A copper earth comb joins four surge-protector housings along their lower end. It needs an insulating cover that also keeps the housings' fronts in line.

Datum: the middle of the comb's front edge, at half its thickness; x along the row, y rearward, z up, in mm. The comb's back is a strip 124 x 10.5 x 2.28. Four pins, 7.1 wide, leave its rear edge at x = -55, -19, 17 and 53. Two round pegs, 3 in diameter, stand 0.6 above its top at x = ±36, y = 5.25; use them to hold the cover.

The housings' undersides lie at z = 2.7. Each has a hole of 3.3 diameter, 2 deep, at y = 0.7 and at the same x as the pins.

A screwdriver passes below, so stay above z = -3. The ends of the comb must be covered too. The board reaches 40 °C. We build 20,000 a year.

Closed ends rule out a cut length of extruded profile, so the sleeve is moulded, in flame-retardant PA6 V0.

It is a flat box, 127 x 12.5 x 4.6 mm, open to the rear. The comb slides into a slot 2.48 mm high with a chamfered edge, and its pins stay outside. For draft, the slot widens to 2.67 mm at its mouth and the outside narrows toward the front. That leaves walls of about 0.96 mm above and below. The underside is at z = -2.3, clear of the screwdriver.

The upper wall has two holes of 3.4 mm. The comb's pegs spring it up as they enter and then drop into the holes, so no glue or screw is needed. The holes face the housings and are hidden.

Four dowels, 3 mm in diameter, stand on top and reach 2 mm into the housings. Their ends are chamfered to find the holes. With 0.15 mm of play all round, they allow for the spread of four housings in a row.

CAD program (CadQuery, mm):

```python
"""Comb sleeve."""

import math

import cadquery as cq

POLES = 4
POLE_PITCH = 36
POLE_X = [(i - (POLES - 1) / 2) * POLE_PITCH for i in range(POLES)]
WALL = 2
DRAFT = 0.5
PLAY = 0.2
LAND = 0.5
SLACK = 0.3  # where the tolerances of several pieces add up
TERMINAL_X = 9
COMB_T = 2.28
COMB_W = 10.5
COMB_L = 124
PEG_D = 3
PEGS = [(x, COMB_W / 2) for x in (-POLE_PITCH, POLE_PITCH)]
SLEEVE_H, SLEEVE_GAP, SLEEVE_FRONT, SLEEVE_BACK, SLEEVE_WALL = 4.6, 0.4, -40, -27.5, 1.5
DOWEL_D, DOWEL_Y = 3, -37.8  # the sleeve's dowels tie the four housings together
COMB_X = -8
COMB_Y = SLEEVE_FRONT + SLEEVE_WALL
PIN_X = [x - TERMINAL_X - COMB_X for x in POLE_X]

MOUTH_Y = SLEEVE_BACK - COMB_Y
MOUTH_GROWTH = 2 * MOUTH_Y * math.tan(math.radians(DRAFT))
MOUTH_L = COMB_L + LAND + MOUTH_GROWTH
MOUTH_H = COMB_T + PLAY + MOUTH_GROWTH

sleeve = (
    cq.Workplane("XZ", origin=(0, MOUTH_Y, 0))
    .rect(COMB_L + 2 * SLEEVE_WALL, SLEEVE_H)
    .extrude(SLEEVE_BACK - SLEEVE_FRONT, taper=DRAFT)
)

# Slot with a lead-in, and holes in the hidden wall for the comb's pegs
slot = (
    cq.Workplane("XZ", origin=(0, MOUTH_Y, 0))
    .rect(MOUTH_L, MOUTH_H)
    .extrude(MOUTH_Y, taper=DRAFT)
)
sleeve = (
    sleeve.cut(slot)
    .edges(cq.selectors.NearestToPointSelector((0, MOUTH_Y, MOUTH_H / 2)))
    .chamfer(LAND)
)
peg_holes = cq.Workplane("XY").pushPoints(PEGS).circle(PEG_D / 2 + PLAY).extrude(SLEEVE_H)
sleeve = sleeve.cut(peg_holes)

# A dowel into each housing
dowels = (
    cq.Workplane("XY", origin=(0, 0, SLEEVE_H / 2 - PLAY))
    .pushPoints([(x, DOWEL_Y - COMB_Y) for x in PIN_X])
    .circle(DOWEL_D / 2)
    .extrude(PLAY + SLEEVE_GAP + WALL)
)
sleeve = sleeve.union(dowels).edges(">Z").chamfer(SLACK)

result = sleeve
```
